- Connects a fuel hose of 3 mm bore to a carburetor's aluminium body.
- Datum: the centre of a socket in the body's flat side face.
- Socket: 3.93 mm bore, 5.1 mm deep, square to the face, with a 4.3 mm countersink.
- The hose leaves at 45 degrees to the socket's axis, toward the air box, in a plane turned 10 degrees downward about that axis.
- The joint must stay tight without a separate seal while the hose is pushed on and pulled off.
- Petrol with up to 10 % ethanol, -20 to 60 °C, engine vibration.
- Yearly need: 200,000.

Tube does this with no machining from solid. Brass C260 bends well and resists the fuel; nickel plating protects the outside.

The tube is 4 mm outside with a 0.5 mm wall. It stretches a 3 mm hose by a third, which grips it, and keeps a 3 mm passage. In the 3.93 mm socket it has 0.07 mm of interference, so pressing it to the floor both holds and seals it.

The first leg is 9.6 mm long: 5.1 mm in the socket and 4.5 mm outside, so that the bend starts clear of the face. The 45 degree bend has a radius of 8 mm, twice the diameter, which keeps the thin wall from flattening. A 4.5 mm straight end starts the hose. The 10 degrees downward come from turning the pipe about the socket's axis before pressing, so the bend stays in one plane.

The part in FreeCAD (millimetres):

```python
"""Inlet pipe.

The origin is the centre of the pressed-in end, 5.1 mm inside the body's face.
x runs out of the socket, y toward the air box and z down; the pipe is drawn
before its 10 degree turn about x.
"""

import math

import FreeCAD as App
import Part
from FreeCAD import Vector

PIPE_D = 4
PIPE_WALL = 0.5
PIPE_SEAT = 5.1
PIPE_LEGS = (PIPE_SEAT + 4.5, 4.5)
PIPE_R = 8
PIPE_BEND = 45
legs = PIPE_LEGS
radius = PIPE_R
angle = PIPE_BEND


def bend_point(degrees):
    """Point on the bend after turning by the given angle."""
    a = math.radians(degrees)
    return Vector(legs[0] + radius * math.sin(a), radius * (1 - math.cos(a)), 0)


start = Vector(0, 0, 0)
bend_start = bend_point(0)
bend_end = bend_point(angle)
a = math.radians(angle)
end = bend_end + Vector(legs[1] * math.cos(a), legs[1] * math.sin(a), 0)

path = Part.Wire([
    Part.LineSegment(start, bend_start).toShape(),
    Part.Arc(bend_start, bend_point(angle / 2), bend_end).toShape(),
    Part.LineSegment(bend_end, end).toShape(),
])


def sweep_circle(r):
    """Solid round bar of the given radius along the path."""
    profile = Part.Wire([Part.Circle(start, Vector(1, 0, 0), r).toShape()])
    return path.makePipeShell([profile], True, False)


result = sweep_circle(PIPE_D / 2).cut(sweep_circle(PIPE_D / 2 - PIPE_WALL))
Part.show(result)
```
